Three thermal switches on a 24 V circuit must feel the heat of a 650 V winding without touching it; this tray carries them, 6,000 a year, at up to 180 °C. Heights count rearward from the coil ends it lies on, and radii from the motor's axis: the switches, 3.6 × 8 × 2.2 mm with the four corners of their 3.6 × 8 outline rounded to 1 mm, sit lengthwise round the axis at 18.3 mm radius and 150°, 180° and 210°, and their socket, 3.6 mm radially by 5.6 mm, stands at 22.8 mm radius and 120° over a ring board whose top is at 2.8 mm. A notch in that board, 6.2 mm wide about an 18.45 mm radius, lets the tray through and locates it. Potting resin rises to 4.3 mm, and the stator's bore, 15.2 mm in radius, must stay clear.

Heat has to come through the floor while voltage must not, so the floor is 0.8 mm of glass-filled PPS, thin but unbroken. The walls are 0.9 mm.

The tray is an arc 5.9 mm wide about an 18.45 mm radius, which keeps its inner edge at 15.5 mm, clear of the bore. A straight switch laid in an arc sweeps from 16.5 to 20.3 mm radius. The trough is 4.1 mm wide at its rim and 4 mm at its floor, so the switches just fit.

The rim stands at 4.3 mm, level with the resin, and wall and floor part the 24 V wires from the winding. At 120° a shelf reaches out over the ring board and carries a pocket 3.4 mm high for the socket. The pocket opens into the trough for the wires. The mould parts at the rim, and its upper half cores both trough and pocket. A pocket 5.6 mm wide, exactly the socket's width, with upright walls would leave the socket no play and the mould no draft. So the pocket's three walls each stand 0.1 mm off the socket at the floor, which leaves 5.8 mm across it, and take 1° of draft inside and out, like the trough's. That thins them to 0.8 mm at the top.

The model, in CadQuery:

```python
"""Switch tray. It lies on four coils' ends, its rim level with the resin; a shelf over the ring board holds the socket."""

import math
import cadquery as cq

SHEETS = 51
SHEET_T = 0.5
STACK_AT = 25.7
STACK_L = SHEETS * SHEET_T
STACK_END = STACK_AT + STACK_L
CAP_H = 7.3
CAP_DRAFT = 1
BOARD_T = 1.6
BOARD_AT = STACK_END + CAP_H
BOARD_TOP = BOARD_AT + BOARD_T
POTTING_END = BOARD_TOP + 1.5
SWITCH_SOCKET = (3.6, 5.6, 12)
SWITCH_SOCKET_R = 22.8
SWITCH_SOCKET_TURN = 120
TRAY_R = 18.45
TRAY_W = 5.9
TRAY_WALL = 0.9
TRAY_FLOOR = 0.8
TRAY_ARC = (114, 219)
POCKET_H = 3.4
POCKET_PLAY = 0.1  # from the socket to each wall, at the pocket's floor
TRAY_AT = STACK_END + 6.1  # on the coils' ends


def polar(radius, degrees):
    return radius * math.cos(math.radians(degrees)), radius * math.sin(math.radians(degrees))


def round_axis(radius, turn, z=0):
    """A plane whose x points away from the axis."""
    return cq.Plane(origin=(*polar(radius, turn), z), xDir=(*polar(1, turn), 0), normal=(0, 0, 1))


def tray_outline(width, z):
    start, end = TRAY_ARC
    middle = (start + end) / 2
    inner, outer = TRAY_R - width / 2, TRAY_R + width / 2
    start_x, start_y = polar(TRAY_R, start)
    end_x, end_y = polar(TRAY_R, end)
    start_dx, start_dy = polar(width / 2, start - 90)
    end_dx, end_dy = polar(width / 2, end + 90)
    return (
        cq.Workplane("XY", origin=(0, 0, z))
        .moveTo(*polar(outer, start))
        .threePointArc(polar(outer, middle), polar(outer, end))
        .threePointArc((end_x + end_dx, end_y + end_dy), polar(inner, end))
        .threePointArc(polar(inner, middle), polar(inner, start))
        .threePointArc((start_x + start_dx, start_y + start_dy), polar(outer, start))
        .close()
        .val()
    )


TRAY_H, TRAY_SHELF = POTTING_END - TRAY_AT, BOARD_TOP - TRAY_AT


def tray_body(width, floor):
    """A curved slot from the rim down to the floor, narrowing by the draft."""
    floor_width = width - 2 * (TRAY_H - floor) * math.tan(math.radians(CAP_DRAFT))
    outlines = [tray_outline(floor_width, floor), tray_outline(width, TRAY_H)]
    return cq.Workplane(obj=cq.Solid.makeLoft(outlines, True))


def tray_room():
    """The trough for the switches and their wires, and the socket's pocket, which opens into it."""
    trough = tray_body(TRAY_W - 2 * TRAY_WALL, TRAY_FLOOR)
    pocket_end = SWITCH_SOCKET_R + SWITCH_SOCKET[0] / 2 + POCKET_PLAY
    pocket = (
        cq.Workplane(round_axis((pocket_end + TRAY_R) / 2, SWITCH_SOCKET_TURN, TRAY_SHELF + TRAY_FLOOR))
        .rect(pocket_end - TRAY_R, SWITCH_SOCKET[1] + 2 * POCKET_PLAY)
        .extrude(POCKET_H, taper=-CAP_DRAFT)  # widens toward its mouth
    )
    return trough.union(pocket)


pocket = (
    cq.Sketch()
    .rect(SWITCH_SOCKET[0] + 1.5 * TRAY_WALL + POCKET_PLAY, SWITCH_SOCKET[1] + 2 * (TRAY_WALL + POCKET_PLAY))
    .vertices()
    .fillet(0.3)
)
pocket_plane = round_axis(SWITCH_SOCKET_R + TRAY_WALL / 4 + POCKET_PLAY / 2, SWITCH_SOCKET_TURN, TRAY_H)
pocket_lower = cq.Workplane(pocket_plane).placeSketch(pocket).extrude(TRAY_SHELF - TRAY_H, taper=CAP_DRAFT)
pocket_upper = cq.Workplane(pocket_plane).placeSketch(pocket).extrude(TRAY_SHELF + POCKET_H - TRAY_H, taper=CAP_DRAFT)

result = tray_body(TRAY_W, 0).union(pocket_lower).union(pocket_upper).cut(tray_room())
```
